When an outer wing slides home, with its glued-in joining tube entering the spar tube on the fuselage side, a second pin must stop it turning and give a locking screw something to hold. That pin is yours.

Datum: the joint face. On the wing's side the pin sits in a 10.1 mm hole through a 4 mm rib, with a pocket 17 mm wide and 3 mm deep behind it. On the fuselage side it enters a socket 34 mm deep, 10.2 mm high and 10.8 mm long in the flight direction. An M4 screw comes in square to the pin, 20 mm inside the joint. Its tip stops 3 mm from the pin's axis.

The pin takes about 100 N up or down at 4 g, and must keep the wing from sliding off. The wing comes off after most flying days, in dust. We need 120 a year.

The pin is handled and slid home hundreds of times, so I turn it from aluminium 7075-T6 and anodise it against wear. It is 10 mm in diameter and reaches 32 mm into the socket. Its last 5 mm taper to 6 mm, which helps it find the hole while someone holds a long wing.

At the screw's place I cut a groove 5.5 mm wide, down to 6 mm in diameter. The M4 tip bears on its floor, and the groove's walls hold the wing even if the screw loosens a little. The extra 1.5 mm of width means that the screw enters without exact alignment.

A head 16 mm across and 2 mm thick lies behind the rib. Pull on the wing therefore presses the head against the rib and doesn't depend on glue. Bar of the head's diameter needs no turning there.

CAD program (CadQuery, mm):

```python
"""Dowel."""

import cadquery as cq

PLY = 4
DOWEL_D = 10
DOWEL_L = 32
DOWEL_HEAD = (16, 2)
DOWEL_GROOVE = (6, 5.5)
LOCK_IN = 20

DOWEL = [(DOWEL_D / 2 - 2, -DOWEL_L), (DOWEL_D / 2, 5 - DOWEL_L), (DOWEL_D / 2, PLY), (DOWEL_HEAD[0] / 2, PLY), (DOWEL_HEAD[0] / 2, PLY + DOWEL_HEAD[1])]

groove = (
    cq.Workplane("XY", origin=(0, 0, -LOCK_IN - DOWEL_GROOVE[1] / 2))
    .circle(DOWEL_D)
    .circle(DOWEL_GROOVE[0] / 2)
    .extrude(DOWEL_GROOVE[1])
)

dowel = (
    cq.Workplane("XZ")
    .polyline([(0, -DOWEL_L), *DOWEL, (0, PLY + DOWEL_HEAD[1])])
    .close()
    .revolve(360, (0, 0, 0), (0, 1, 0))
    .cut(groove)
)

result = dowel
```
